A guard over a vehicle's rubber track keeps hands and mud off; 600 are needed yearly. From the hull wall's face, mid-length and the line of six M5 nuts (x = ±20, ±109, ±192 mm), the track spans 22.5 to 102.5 mm out, 22 mm up and x = ±318 mm; a hull skirt hangs to 24 mm up, posts 14 mm across flats stand 15 mm down at x = -150, -41, 68 and 177 mm, or mirrored on the vehicle's other side, and drive fittings occupy the wall beyond x = ±207 mm, up to 13 mm high. A 4 mm hexagon key must reach screws on the hull at x = ±50.5 and ±151.5 mm, 33 mm up, and a hand may lean on the middle of the top with 100 N.

The guard hangs from one wall, so the fold must carry the hand's load as bending. I use 1.5 mm S235, laser cut and folded: a 96 mm top with two lips, sloping ends, a ledge under the skirt and a leg on the wall. It is 650 mm long.

The leg is 402 mm long and stops short of the drive fittings. Its lower edge passes above the posts. Between them, an 18 mm tab at each screw reaches 11 mm below it. With only the leg's 5 mm there, screw tension would more than double.

The hand gives 100 x 67 = 6.7 N m, and if all six tabs share it, their roots see about 90 MPa. Loads near the ends are still to be tested.

Holes of 5 mm in both lips let the key through. The outer lip's row has one more hole at each end. Corners have bend reliefs and 0.5 mm seams.

The model, in FreeCAD:

```python
"""Fender. y runs from the vehicle's middle and z from the ground: the hull wall's face is at y = 124.5, the line of nuts at z = 136."""

import math
import FreeCAD as App
import Part
from FreeCAD import Vector

SHEET = 1.5  # body sheet; every bend has an inside radius of one thickness
RELIEF, SEAM = 1.5, 0.5  # bend relief, open seam
EDGE_BREAK = 0.2  # brushed onto the cut edges of the large sheets, while they are flat
CLEAR = {3: 3.4, 4: 4.5, 5: 5.5, 6: 6.6}
HULL_Y = 126
TUB_Y = HULL_Y - SHEET
RAIL_PITCH, RAIL_SCREW_Z = 101, 169
RAIL_SCREW_X = [(k - 1.5) * RAIL_PITCH for k in range(4)]
FENDER_X, FENDER_CREASE, FENDER_IN, FENDER_OUT, FENDER_TOP, FENDER_LOW = 325, 296, 144, 240, 180, 155
FENDER_HOLES, KEY_HOLE = 6, 5  # in line with the rail screws, for their hexagon key
FENDER_LEG_X, FENDER_LEG_Z, FENDER_TAB = 201, 131, (18, 11)  # the leg runs unbroken past its screws; a heel tab's width, and its length below the screw
FENDER_SCREW_X, FENDER_SCREW_Z = (-192, -109, -20, 20, 109, 192), 136  # a driver reaches them from outside, under the track's upper run


def shape(points, radii):
    """A closed outline, with each corner rounded to its radius; 0 leaves it sharp."""
    corners = []
    for i, p in enumerate(points):
        a = (points[i - 1] - p).normalize()
        b = (points[(i + 1) % len(points)] - p).normalize()
        r, half = radii[i], a.getAngle(b) / 2
        if r:
            middle = p + (a + b).normalize() * (r / math.sin(half) - r)
            corners.append((p + a * (r / math.tan(half)), middle, p + b * (r / math.tan(half))))
        else:
            corners.append((p, None, p))
    edges = []
    for (start, middle, end), following in zip(corners, corners[1:] + corners[:1]):
        if middle is not None:
            edges.append(Part.Arc(start, middle, end).toShape())
        edges.append(Part.LineSegment(end, following[0]).toShape())
    return Part.Face(Part.Wire(edges))


def strip(points, t=SHEET):
    """Section of folded sheet: one face follows the points, and the metal lies to their left."""
    line = [Vector(x, y, 0) for x, y in points]
    lefts = [Vector(0, 0, 1).cross((b - a).normalize()) for a, b in zip(line, line[1:])]
    pairs = list(zip(lefts[:1] + lefts, lefts + lefts[-1:]))
    back = [p + (a + b) * (t / (1 + a.dot(b))) for p, (a, b) in zip(line, pairs)]
    line_radii = [0] + [2 * t if a.cross(b).z > 0 else t for a, b in pairs[1:-1]] + [0]
    back_radii = [3 * t - r if r else 0 for r in line_radii]
    return shape(line + back[::-1], line_radii + back_radii[::-1])


def plate(points):
    return shape([Vector(x, y, 0) for x, y in points], [0] * len(points))


def along_x(section, x0, x1):
    """Extrudes a section drawn in y and z."""
    section.Placement = App.Placement(Vector(x0, 0, 0), App.Rotation(Vector(1, 1, 1), 120))
    return section.extrude(Vector(x1 - x0, 0, 0))


def along_y(section, y0, y1):
    """Extrudes a section drawn in x and z."""
    section.Placement = App.Placement(Vector(0, y0, 0), App.Rotation(Vector(1, 0, 0), 90))
    return section.extrude(Vector(0, y1 - y0, 0))


def pierce(d, places, reach=2 * SHEET):
    """Drills along y, reaching as far to both sides of each place."""
    return [Part.makeCylinder(d / 2, 2 * reach, Vector(x, y - reach, z), Vector(0, 1, 0)) for x, y, z in places]


def break_edges(sheet, size):
    """Chamfers a sheet's cut edges on both faces. A size of 0 leaves them as cut."""
    if not size:
        return sheet
    faces = sorted(sheet.Faces, key=lambda face: face.Area)
    beside = {}
    for i, face in enumerate(faces):
        for edge in face.Edges:
            beside.setdefault(edge.hashCode(), set()).add(i)

    def normal(i, at):
        return faces[i].normalAt(*faces[i].Surface.parameter(at))

    skin, todo = set(), [len(faces) - 2, len(faces) - 1]
    while todo:
        i = todo.pop()
        if i in skin:
            continue
        skin.add(i)
        for edge in faces[i].Edges:
            at = edge.valueAt((edge.FirstParameter + edge.LastParameter) / 2)
            for other in beside[edge.hashCode()] - skin:
                if abs(normal(other, at).dot(normal(i, at))) > 0.999:
                    todo.append(other)
    cut = [edge for edge in sheet.Edges if len(beside[edge.hashCode()] & skin) == 1]
    return sheet.makeChamfer(size, cut)


edge_break = EDGE_BREAK

# The folded corners keep a bend relief and an open seam
channel = [(FENDER_OUT, FENDER_LOW), (FENDER_OUT, FENDER_TOP), (FENDER_IN, FENDER_TOP), (FENDER_IN, FENDER_LOW)]
fold_x, root_z = FENDER_CREASE - 4, FENDER_TOP - 4.3
run = (FENDER_X - FENDER_CREASE) / (FENDER_TOP - FENDER_LOW)
ear_x = lambda z: FENDER_CREASE - (SHEET + SEAM) * math.hypot(1, run) + (FENDER_TOP - z) * run
lip = (TUB_Y + 3.8, FENDER_LOW)

body = along_x(strip([*channel, lip]), -fold_x, fold_x)
leg = along_x(strip([lip, (TUB_Y, FENDER_LOW), (TUB_Y, FENDER_LEG_Z)]), -FENDER_LEG_X, FENDER_LEG_X)  # the leg on the tub's wall

end = [
    along_x(strip([lip, (TUB_Y + SEAM, FENDER_LOW)]), FENDER_LEG_X + RELIEF, fold_x),
    along_x(strip([(FENDER_OUT - 3.8, FENDER_TOP), (FENDER_IN + 3.8, FENDER_TOP)]), fold_x, fold_x + RELIEF),
    along_y(strip([(FENDER_X, FENDER_LOW), (FENDER_CREASE, FENDER_TOP), (fold_x + RELIEF, FENDER_TOP)]), FENDER_IN, FENDER_OUT),
]
for y, low in ((FENDER_OUT - SHEET, FENDER_LOW), (FENDER_IN, FENDER_LOW + 2.5)):
    end.append(along_y(plate([(fold_x, low), (ear_x(low), low), (ear_x(root_z), root_z), (fold_x, root_z)]), y, y + SHEET))
other_end = [piece.mirror(Vector(0, 0, 0), Vector(1, 0, 0)) for piece in end]

tabs = []
for x in FENDER_SCREW_X:
    x0, x1 = x - FENDER_TAB[0] / 2, x + FENDER_TAB[0] / 2
    z0, z1 = FENDER_SCREW_Z - FENDER_TAB[1], FENDER_LEG_Z
    tab = shape([Vector(x0, z0, 0), Vector(x1, z0, 0), Vector(x1, z1, 0), Vector(x0, z1, 0)], [5, 5, 0, 0])
    tabs.append(along_y(tab, TUB_Y, TUB_Y + SHEET))

fender = body.multiFuse([leg] + end + other_end + tabs).removeSplitter()

holes = pierce(KEY_HOLE, [((k - (FENDER_HOLES - 1) / 2) * RAIL_PITCH, FENDER_OUT, RAIL_SCREW_Z) for k in range(FENDER_HOLES)])
holes += pierce(KEY_HOLE, [(x, FENDER_IN, RAIL_SCREW_Z) for x in RAIL_SCREW_X])
holes += pierce(CLEAR[5], [(x, TUB_Y, FENDER_SCREW_Z) for x in FENDER_SCREW_X])
fender = fender.cut(Part.makeCompound(holes)).Solids[0]

result = break_edges(fender, edge_break)
Part.show(result)
```
